Two axles of a tracked robot module also carry the steel eyes of its belt tensioners, and a spacer must let each eye swing while the axle nut is tight. It fills 16.86 mm on a 9.525 mm bolt, from a 5052-H32 side plate (yield about 190 MPa), which may have a 9.8 mm wide slot there, to a bearing's inner ring of 15 mm outside diameter with a 0.64 mm bore corner. Between them sit the eye, 9.5 mm wide with a 14.2 mm bore, and on the bearing side a nylon ring, 3.175 mm thick with a 14.3 mm bore. Expect 6.3 kN of clamp and about 400 N from the eye, indoors; four a module make 2,400 a year.

If the clamp went through the eye, it couldn't swing. So the spacer has a nose that passes through both eye and nylon ring and bears on the bearing itself. The nose is 14 mm across and 13.1 mm long, which leaves the two rings 0.4 mm of side play.

At the plate that diameter isn't enough. Over a 9.8 mm slot, a 14 mm end with its edge broken would stand on some 23 mm², and 6.3 kN would press 279 MPa into a plate that yields at 190. A 19.05 mm collar stands on about 95 mm² and brings this down to 66 MPa. The collar is also the eye's side stop.

I turn it from 7075-T6 bar, whose harder surface resists denting by the steel eye. The bore is reamed to 9.6 mm, and the piece is faced to length after parting off.

The part in CadQuery (millimetres):

```python
"""Eye spacer. Its collar bears on the plate; the turnbuckle's eye and the nylon spacer ride on its nose, which takes the bolt's clamp past them to the bearing."""

import cadquery as cq

GAP = 85.725
HALF_W = 26
SPACER_BORE = 9.6
EDGE = 0.3
ABUTMENT_D = 14  # of the nose: well outside the corner of the bearing's bore, and inside its shield
COLLAR_D, EYE_PLAY = 19.05, 0.4
NYLON_T = 3.175
EYE_W = 9.5
SPACER_L = GAP / 2 - HALF_W
NOSE_L = NYLON_T + EYE_W + EYE_PLAY


def turned(profile):
    return cq.Workplane("XZ").polyline(profile).close().revolve(360, (0, 0), (0, 1))


collar = SPACER_L - NOSE_L

result = turned([(SPACER_BORE / 2, 0), (COLLAR_D / 2 - EDGE, 0), (COLLAR_D / 2, EDGE), (COLLAR_D / 2, collar - EDGE), (COLLAR_D / 2 - EDGE, collar),
               (ABUTMENT_D / 2, collar), (ABUTMENT_D / 2, SPACER_L - EDGE), (ABUTMENT_D / 2 - EDGE, SPACER_L), (SPACER_BORE / 2, SPACER_L)])
```
